This shaft is the rotor of a servo motor and its output. Distances run back from the motor's mounting face.

- Output: 19 k6, 40 long, ahead of the face, plain. 690 N across its middle, 138 N along it, 18.3 N m peak, 6,000 rpm.
- Front cap: bore 25.5, from 2.9 to 6.5, stands still close round the shaft as a gap seal.
- Front bearing: bore 25, from 10.5 to 25.5, pushed on from the front.
- Rotor core: bore 24.1, from 33 to 105, on two 4 x 4 x 32 keys, with a pressed plate of bore 24, 3 thick, at each end.
- Brake hub: bore 20, 16 long, from 109.5; key 6 x 6 x 14; 9 N m.
- Rear bearing: bore 15, from 133 to 144, a 0.5 shim on each side, fixed both ways, with a 15 x 1 circlip behind.
- Encoder: 1:10 taper, 9 at the mouth, drawn in by an M3 screw, at 147.
- 12,000 a year.

Parts come on from both ends, so the diameters fall both ways from one shoulder, 31 mm across and 4.5 wide. The front bearing stops on its front and the rotor's first plate on its back. Behind it the seats step down from 24.05 to 20.03 and 15.01, and each piece slides freely until it meets its own. The first plate must then cross the core's whole seat, 0.05 over its bore, so it goes on hot: at 180 °C the aluminium opens by 0.09.

The weakest place is the undercut behind the output end, 18.5 mm across. There 690 N at 20 mm gives 22 MPa in bending and the peak torque 15 MPa in shear. Plain C45 yields above 300. The bending reverses with every turn, though, and the undercut's corners may treble it to 66 MPa; C45 bears about 200 of that without end, so it needs no alloy.

I turn it from bar, mill the keyways and grind all seats in one holding, so that bearings, rotor and output run on one axis. That takes a 60° centre at each end, since a flat face gives the grinder nothing to hold on the axis. The mouth of the taper, chamfered to 60° and 10 across, serves at the rear. The output end has a centre hole, 5.3 across and 6 deep; a full 60° point reaches 4.6 into it, and the 2.5 pilot keeps that point clear. Each seat ends in an undercut, 0.25 deep, for the wheel, and starts with a chamfer. A 14.3 groove takes the circlip, and the rear end is bored to the encoder's taper, with the M3 thread beyond it.

The model, in CadQuery:

```python
"""Shaft."""

import math
import cadquery as cq

LIP_BACK = 8.3
LEAD_IN = 0.5
STACK = 36
STACKS = 2
IRON_AT = 33
END_D, END_L, END_CHAMFER = 19.01, 40, 0.8
FRONT_SEAT, SHOULDER_D, CORE_SEAT, BRAKE_SEAT, REAR_SEAT = 25.01, 31, 24.05, 20.03, 15.01  # diameters, from the mounting face back
CORE_SEAT_END, SHAFT_END = 109.5, 147
UNDERCUT_W, UNDERCUT_DEEP = 1.1, 0.25
TAPER_D, TAPER_L, TAPER_RATIO, TAPER_TAP, TAPER_DRILL = 9, 10, 10, 19, 22  # the encoder's seat
CENTRE_D, CENTRE_PILOT, CENTRE_DEEP = 5.3, 2.5, 6  # centre hole in the output end, for grinding
CENTRE_SLOPE = math.tan(math.radians(30))  # radius over depth of a 60° centre
CORE_KEY, BRAKE_KEY = (4, 32, 2.5), (6, 14, 3.5)  # DIN 6885 A: width, length, depth in the shaft
PLATE_T = 3
FRONT_BEARING, REAR_BEARING = (25, 52, 15, 33.6), (15, 35, 11, 21.4)  # 6205: 20,000 hours under 690 N at 3000 rpm; 6202
WAVE_H = 2.2
SHAFT_CLIP_GROOVE, SHAFT_CLIP_SLOT, SHAFT_CLIP_T = 14.3, 1.1, 1  # DIN 471
REAR_BEARING_AT = 133
SHIM_T = 0.5
BRAKE_HUB_L = 16
FRONT_BEARING_AT = LIP_BACK + WAVE_H
SHOULDER_AT = FRONT_BEARING_AT + FRONT_BEARING[2]
REAR_BEARING_END = REAR_BEARING_AT + REAR_BEARING[2]
REAR_SHOULDER = REAR_BEARING_AT - SHIM_T
SHAFT_CLIP_END = REAR_BEARING_END + SHIM_T + SHAFT_CLIP_T
BRAKE_HUB_AT = CORE_SEAT_END
KEYWAYS = [(CORE_KEY, CORE_SEAT, IRON_AT + STACK * (k + 0.5)) for k in range(STACKS)] + [(BRAKE_KEY, BRAKE_SEAT, BRAKE_HUB_AT + BRAKE_HUB_L / 2 + 0.5)]
FRONT_STEPS = [(END_D, -END_L, 0), (FRONT_SEAT, 0, SHOULDER_AT)]  # diameter, free end, shoulder
REAR_STEPS = [(REAR_SEAT, SHAFT_END, REAR_SHOULDER), (BRAKE_SEAT, REAR_SHOULDER, CORE_SEAT_END), (CORE_SEAT, CORE_SEAT_END, IRON_AT - PLATE_T)]
PITCH = {2: 0.4, 3: 0.5, 4: 0.7}


def profile(corners):
    """A half section (radius, z) to revolve about Z."""
    return cq.Workplane("XZ").polyline(corners).close()


def band(inner, outer, z0, z1):
    """The half section of a ring between two diameters."""
    return profile([(inner / 2, z0), (outer / 2, z0), (outer / 2, z1), (inner / 2, z1)])


def tapped_hole(d, thread, drilled):
    thread_bore = cq.Workplane("XY").circle(d / 2).extrude(-thread)
    drill = cq.Workplane("XY").circle((d - PITCH[d]) / 2).extrude(-drilled)
    return thread_bore.union(drill)


def shaft_steps(steps):
    """Corners from a free end to the shoulder: each seat has a chamfer to lead in and an undercut for the grinding wheel."""
    corners = []
    for d, free, shoulder in steps:
        way, r, edge = math.copysign(1, shoulder - free), d / 2, END_CHAMFER if d == END_D else LEAD_IN
        corners += [(r - edge, free), (r, free + way * edge), (r, shoulder - way * UNDERCUT_W), (r - UNDERCUT_DEEP, shoulder - way * UNDERCUT_W), (r - UNDERCUT_DEEP, shoulder)]
    return corners + [(SHOULDER_D / 2, steps[-1][2])]


def taper(depth):
    """The radius of the encoder's seat at a depth from the shaft's end."""
    return (TAPER_D - depth / TAPER_RATIO) / 2


# The taper's mouth is the rear centre
TAPER_CUT = [(taper(1) + CENTRE_SLOPE, SHAFT_END), (taper(1), SHAFT_END - 1), (taper(TAPER_L + 1), SHAFT_END - TAPER_L - 1)]

shaft = profile([(0, -END_L), *shaft_steps(FRONT_STEPS), *shaft_steps(REAR_STEPS)[::-1], *TAPER_CUT, (0, TAPER_CUT[-1][1])]).revolve(360, (0, 0, 0), (0, 1, 0))
shaft = shaft.cut(band(SHAFT_CLIP_GROOVE, SHOULDER_D, SHAFT_CLIP_END - SHAFT_CLIP_SLOT, SHAFT_CLIP_END).revolve(360, (0, 0, 0), (0, 1, 0)))
centre_hole = profile([(0, -END_L), (CENTRE_D / 2, -END_L), (CENTRE_PILOT / 2, (CENTRE_D - CENTRE_PILOT) / 2 / CENTRE_SLOPE - END_L),
                       (CENTRE_PILOT / 2, CENTRE_DEEP - END_L), (0, CENTRE_DEEP - END_L)]).revolve(360, (0, 0, 0), (0, 1, 0))
shaft = shaft.cut(centre_hole)
shaft = shaft.cut(tapped_hole(3, TAPER_TAP, TAPER_DRILL).translate((0, 0, SHAFT_END)))
for (width, length, deep), seat, middle in KEYWAYS:
    floor = cq.Plane(origin=(seat / 2 - deep, 0, middle), xDir=(0, 0, 1), normal=(1, 0, 0))
    shaft = shaft.cut(cq.Workplane(floor).slot2D(length, width).extrude(width))

result = shaft
```
